Four spacers in each lobby robot hold a 3 mm aluminium deck above the base plate; with 500 robots a year that makes 2,000. The lower seat is a steel flange on the plate, the deck's underside lies 97 mm above it, and both have 6.6 mm holes on the spacer's axis. From below, an M6 screw stands 10 mm out of the seat; from above, an M6 stud reaches 11 mm below the deck. The upper body's weight and a visitor's push load each spacer with up to about 150 N, mostly pressing. On one side the flange bends upward, and its flat ends 8 mm from the axis. The place is dry and indoors.

The deck must sit parallel to the plate, so length matters more than strength. I use free-cutting steel hexagon bar, sawn, faced to 97 mm and zinc plated. The hexagon needs no turning outside and takes a spanner.

Across flats it is 13 mm, which puts the corners 7.5 mm from the axis. They clear the neighbour's bend at 8 mm however the thread happens to stop; a 14 mm bar's corners would reach 8.1 mm. Around the 6 mm thread, 3.5 mm of wall is left at the flats, and the face bears well outside the 6.6 mm holes.

Both ends are alike, so it can't be fitted upside down. Each has M6 thread 15 mm deep, more than the 10 and 11 mm that enter, with the tap drill running 4 mm further. At 150 N the stress is under 2 MPa.

CAD program (CadQuery, mm):

```python
"""Lower standoff."""

import math

import cadquery as cq

CASTER_H = 80
BOTTOM_T = 4
BOTTOM_TOP = CASTER_H + BOTTOM_T
DECK_Z = 183
STANDOFF_AF = 13
STANDOFF_THREAD = 15
KEEL_T = 2

TAP_DRILL, TAP_ROOM = {3: 2.5, 4: 3.3, 5: 4.2, 6: 5}, 4
length = DECK_Z - BOTTOM_TOP - KEEL_T
across_flats = STANDOFF_AF
size = 6
thread = STANDOFF_THREAD

part = (
    cq.Workplane("XY")
    .polygon(6, across_flats / math.cos(math.pi / 6))
    .extrude(length)
)
for end in ("<Z", ">Z"):
    part = (
        part.faces(end)
        .workplane()
        .cboreHole(TAP_DRILL[size], size, thread, thread + TAP_ROOM)
    )

result = part
```
